The lower half of a sealed outdoor fibre box holds seven metal ports and screws to a wall; 20,000 are needed a year, for IP67 at -20 to +70 °C, with other port layouts to follow from one mould that has no side slides. From the centre of its underside, port axes are 30 mm up, at x = -84, -46.5 and -9 on one long wall, -63, -25.5 and 12 on the other, and mid-width on the +x end; each port has an M24 shank with two flats 11 mm from its axis, 45° either side of straight down, a 32 mm nut inside, an O-ring under a 31 mm shoulder against the wall's outer face, a cap 37 mm wide whose tab reaches 26 mm from the axis, and a 200 N outward pull. A lid with a 240 x 80 mm rim, corners R8.5, brings M10 x 1.5 screws at x = ±111, y = ±31, reaching 14.5 mm below the joint, and a foam-filled groove 2.8 mm wide, centred 2.6 mm inside the edge and 7.8 mm round each screw on the inboard side; M4 pan-head wall screws share those four axes.

The base has to hold seven ports, seal to the lid and bolt to a wall. Injection-moulded ABS gives a light tub with walls about 3 mm thick and 1° of draft. It must be a UV-stabilised grade, as plain ABS grows brittle in sunlight.

The port holes are milled afterwards, so one mould serves every layout. They are cut square to the drafted wall, 24.3 mm across with flats 11.15 mm from the axis, which leaves the shank 0.15 mm of play all round and stops it turning. The rim is 30 + 26 = 56 mm up, so the caps stay clear of the lid.

A tongue 1.2 mm wide and 2.5 mm high enters the foam groove. Corner columns are cored, drilled to 8.5 mm and tapped M10 down to 17 mm below the rim, which clears the screw tips. The same bore passes an M4 pan head down to a solid seat 4.5 mm thick, outside the seal. Pins from below thin the columns where they meet the walls. Eight floor bosses take a tray or fibre ties. Wall bending at 200 N needs a test.

CAD program (FreeCAD, mm):

```python
"""Base."""

import FreeCAD as App
import Part
from FreeCAD import Vector
from math import radians, sqrt, tan

LENGTH, WIDTH, CORNER_R, FLOOR, EDGE_R = 240, 80, 8.5, 3, 0.8
BASE_H, BASE_BAND, BASE_STEP = 56, 3, 1
DRAFT = 1
PIN_DRAFT = 0.6
SCREW_X, SCREW_Y = 111, 31
SEAL_INSET, SEAL_R, SEAL_BEND = 2.6, 7.8, 2.4  # the seal line: inside the rim, round each screw, at its bends
TONGUE_W, TONGUE_H, LEDGE_W, LEDGE_Z = 1.2, 2.5, 0.8, 53
BOSS_X, BOSS_Y, END_BOSS_X = 62, 28, 109
BOSS_D, BOSS_H, BOSS_DRAFT, BOSS_HOLE = 9, 6, 8, 3
RIB_L, RIB_W, RIB_H, RIB_DRAFT = 25, 2.2, 5, 4
SCREW_D = 10
SCREW_CORE = 8.5
MOUTH_D, MOUTH_DEPTH, TAP_DEPTH = 11, 2, 17
FIX_D, FIX_Z = 4.5, 4.5  # M4 pan-head wall screws (0.8 N m at most) go down the columns and clamp the floor itself
CORING_D, CORING_DEPTH, CORING_IN, CORING_OUT = 3.4, 20, 6.1, 3.8  # pins from below thin each column where it meets the walls
PORT_Z, PORT_PITCH, NEAR_X, FAR_X = 30, 37.5, -84, -63
SHANK_D = 24
FLAT_R, FLAT_ANGLES, HOLE_PLAY = 11, (225, 315), 0.3  # two flats underneath: the port fits the wall one way up and cannot turn
SLOPE = tan(radians(DRAFT))
FACE_INSET = BASE_STEP + (BASE_H - PORT_Z) * SLOPE
WALL = SEAL_INSET + TONGUE_W / 2 + LEDGE_W - BASE_STEP + TONGUE_H * SLOPE
CORNERS = [(x, y) for x in (-SCREW_X, SCREW_X) for y in (-SCREW_Y, SCREW_Y)]


def port_at(x, y, turn):
    """A port's place on a drafted wall, its axis square to the wall."""
    return App.Placement(
        Vector(x, y, PORT_Z), App.Rotation(Vector(0, 0, 1), turn)
    ) * App.Placement(Vector(0, 0, 0), App.Rotation(Vector(1, 0, 0), 90 + DRAFT))


NEAR_PORTS = [port_at(NEAR_X + i * PORT_PITCH, FACE_INSET - WIDTH / 2, 0) for i in range(3)]
FAR_PORTS = [port_at(FAR_X + i * PORT_PITCH, WIDTH / 2 - FACE_INSET, 180) for i in range(3)]
INLET = port_at(LENGTH / 2 - FACE_INSET, 0, 90)
PORTS = [*NEAR_PORTS, *FAR_PORTS, INLET]


def rounded_wire(corners):
    """A closed outline with right-angled corners, each given as (x, y, radius)."""
    points = [Vector(x, y, 0) for x, y, _ in corners]
    arcs = []
    for i, (_, _, radius) in enumerate(corners):
        corner = points[i]
        back = (points[i - 1] - corner).normalize() * radius
        ahead = (points[(i + 1) % len(points)] - corner).normalize() * radius
        middle = corner + (back + ahead) * (1 - sqrt(0.5))
        arcs.append(Part.Arc(corner + back, middle, corner + ahead))
    edges = []
    for arc, following in zip(arcs, arcs[1:] + arcs[:1]):
        edges.append(arc.toShape())
        edges.append(Part.LineSegment(arc.EndPoint, following.StartPoint).toShape())
    return Part.Wire(edges)


def rounded(length, width, radius):
    x, y = length / 2, width / 2
    return rounded_wire([(x, -y, radius), (x, y, radius), (-x, y, radius), (-x, -y, radius)])


def rectangle(x, y, length, width):
    dx, dy = length / 2, width / 2
    return Part.makePolygon(
        [
            Vector(x - dx, y - dy, 0),
            Vector(x + dx, y - dy, 0),
            Vector(x + dx, y + dy, 0),
            Vector(x - dx, y + dy, 0),
            Vector(x - dx, y - dy, 0),
        ]
    )


def drafted(z, upper, depth, lower):
    """A drafted block from the upper outline at z down to the lower one."""
    return Part.makeLoft(
        [lower.translated(Vector(0, 0, z - depth)), upper.translated(Vector(0, 0, z))],
        True,
        True,
    )


def fillet_bottom(shape, radius):
    bottom = min(shape.Faces, key=lambda face: face.CenterOfMass.z)
    return shape.makeFillet(radius, bottom.Edges)


def seal_outline(inward=0, ledge=0, bend=None):
    """What the seal line encloses, drawn in by `inward`, and by `ledge` more along the straight walls."""
    inset, radius = SEAL_INSET + inward + ledge, SEAL_R + inward
    bend = bend or SEAL_BEND - inward
    x, y = LENGTH / 2 - inset, WIDTH / 2 - inset
    notch_x, notch_y = SCREW_X - radius, SCREW_Y - radius
    return rounded_wire(
        [
            (x, -notch_y, bend),
            (x, notch_y, bend),
            (notch_x, notch_y, radius),
            (notch_x, y, bend),
            (-notch_x, y, bend),
            (-notch_x, notch_y, radius),
            (-x, notch_y, bend),
            (-x, -notch_y, bend),
            (-notch_x, -notch_y, radius),
            (-notch_x, -y, bend),
            (notch_x, -y, bend),
            (notch_x, -notch_y, radius),
        ]
    )


def tub(height, band, step):
    """The outside of the base: drafted walls under a rim band."""

    def outline(inset):
        return rounded(LENGTH - 2 * inset, WIDTH - 2 * inset, CORNER_R - inset)

    body = drafted(height, outline(step), height, outline(step + height * SLOPE))
    body = fillet_bottom(body, EDGE_R)
    return body.fuse(drafted(height, outline(0), band, outline(band * SLOPE)))


def tapered_pins(points, z, d, length, draft, direction):
    """Round pins from z along the direction, narrowing by the draft."""
    end_r = d / 2 - length * tan(radians(draft))
    return [Part.makeCone(d / 2, end_r, length, Vector(x, y, z), direction) for x, y in points]


def core_pins(points, z, d, depth, draft):
    """The room that drafted core pins leave, from z down."""
    return tapered_pins(points, z, d, depth, draft, Vector(0, 0, -1))


def rib(x, y, length, width):
    """A drafted rib on the floor."""
    narrowing = 2 * RIB_H * tan(radians(RIB_DRAFT))
    return drafted(
        FLOOR + RIB_H,
        rectangle(x, y, length - narrowing, width - narrowing),
        RIB_H,
        rectangle(x, y, length, width),
    )


def base_moulding():
    top = BASE_H + TONGUE_H
    base = tub(BASE_H, BASE_BAND, BASE_STEP)
    tongue = Part.Face(seal_outline(-TONGUE_W / 2).translated(Vector(0, 0, BASE_H)))
    base = base.fuse(tongue.extrude(Vector(0, 0, TONGUE_H)))

    inward = TONGUE_W / 2 + (top - LEDGE_Z) * SLOPE
    base = base.cut(drafted(top, seal_outline(TONGUE_W / 2), top - LEDGE_Z, seal_outline(inward)))
    base = base.removeSplitter()
    depth = LEDGE_Z - FLOOR
    room = drafted(
        LEDGE_Z,
        seal_outline(inward, LEDGE_W, 2 * EDGE_R),
        depth,
        seal_outline(inward + depth * SLOPE, LEDGE_W, 2 * EDGE_R - depth * SLOPE),
    )
    base = base.cut(fillet_bottom(room, EDGE_R / 2))

    # floor bosses for a tray or fibre ties; those along the near wall mirror the far ones
    ends = [(-END_BOSS_X, 0), (END_BOSS_X, 0)]
    bosses = ends + [(x, y) for x in (-BOSS_X, 0, BOSS_X) for y in (-BOSS_Y, BOSS_Y)]
    end_ribs = [rib(x, y, RIB_W, RIB_L) for x, y in ends]
    side_ribs = [rib(0, y, RIB_L, RIB_W) for y in (-BOSS_Y, BOSS_Y)]
    posts = tapered_pins(bosses, FLOOR, BOSS_D, BOSS_H, BOSS_DRAFT, Vector(0, 0, 1))
    for features in (end_ribs, side_ribs, posts):
        base = base.fuse(features)
    base = base.cut(core_pins(bosses, FLOOR + BOSS_H, BOSS_HOLE, BOSS_H, DRAFT))

    # corner columns: their mouths and the wall screws' holes; the long bores between, cored in the mould too, are cut last at their drilled size
    base = base.cut(core_pins(CORNERS, BASE_H, MOUTH_D, MOUTH_DEPTH, PIN_DRAFT))
    base = base.cut(core_pins(CORNERS, FIX_Z, FIX_D, FIX_Z, PIN_DRAFT))
    for dx, dy in ((-CORING_IN, CORING_OUT), (CORING_OUT, -CORING_IN)):
        points = [(i * (SCREW_X + dx), j * (SCREW_Y + dy)) for i in (-1, 1) for j in (-1, 1)]
        coring = tapered_pins(points, 0, CORING_D, CORING_DEPTH, PIN_DRAFT, Vector(0, 0, 1))
        base = base.cut(coring)
    return base


# the cylinder is turned so that its seam falls where the first flat is cut
port_plug = Part.makeCylinder(
    (SHANK_D + HOLE_PLAY) / 2, 2 * (WALL + 1), Vector(0, 0, -(WALL + 1))
).rotated(Vector(0, 0, 0), Vector(0, 0, 1), FLAT_ANGLES[0])
for angle in FLAT_ANGLES:
    flat = Part.makeBox(
        SHANK_D,
        SHANK_D,
        2 * (WALL + 1),
        Vector(FLAT_R + HOLE_PLAY / 2, -SHANK_D / 2, -(WALL + 1)),
    )
    port_plug = port_plug.cut(flat.rotated(Vector(0, 0, 0), Vector(0, 0, 1), angle))

base = base_moulding()
for port in PORTS:
    plug = port_plug.copy()
    plug.Placement = port
    base = base.cut(plug)
for d, depth in ((SCREW_CORE, BASE_H - FIX_Z), (SCREW_D, TAP_DEPTH)):
    bores = [Part.makeCylinder(d / 2, depth, Vector(x, y, BASE_H - depth)) for x, y in CORNERS]
    base = base.cut(bores)

result = base
Part.show(result)
```
